We need a lid for a milled aluminium housing full of optics. The housing's top is 98 × 109 mm with 4 mm corner radii. It has an M3 thread in each corner, on a 90 × 101 mm pattern, for pan-head screws with 5.6 mm heads.

Along the edge a foam seal pushes the lid up with about 0.15 N per mm of its length. The foam is squeezed by only 0.5 mm, and light gets in if the lid lifts further than that between screws. The inside should reflect as little as possible. 1,000 a year.

The lid is a flat plate with four holes, so it is laser-cut from 5052 sheet and anodised black. It needs no bends and no tool.

Thickness is the one real question. Between screws 101 mm apart, take a 30 mm strip along the edge as the beam that carries the foam. At 2 mm it bows 5 × 0.15 × 101⁴ / (384 × 70,000 × 20) = 0.15 mm, well inside the foam's 0.5 mm. At 1 mm it would bow eight times as much, 1.2 mm, and let light in.

The outline repeats the housing's, 98 × 109 mm with 4 mm corners, so the edges line up. Holes of 3.4 mm give the M3 screws 0.2 mm of play all round.

The part in FreeCAD (millimetres):

```python
"""Spectrograph lid."""

import FreeCAD as App
import Part
from FreeCAD import Vector

BOX_X0 = -19
BOX_X1 = 79
BOX_Y0 = -3
BOX_Y1 = 106
BOX_R = 4
LID_SCREWS = [(x, y) for x in (BOX_X0 + BOX_R, BOX_X1 - BOX_R) for y in (BOX_Y0 + BOX_R, BOX_Y1 - BOX_R)]
LID_T = 2

lid = Part.makeBox(BOX_X1 - BOX_X0, BOX_Y1 - BOX_Y0, LID_T, Vector(BOX_X0, BOX_Y0, 0))
corners = [e for e in lid.Edges if abs(e.tangentAt(e.FirstParameter).z) > 0.99]
lid = lid.makeFillet(BOX_R, corners)

holes = [Part.makeCylinder(1.7, LID_T + 2, Vector(x, y, -1)) for x, y in LID_SCREWS]
lid = lid.cut(holes)

result = lid
Part.show(result)
```
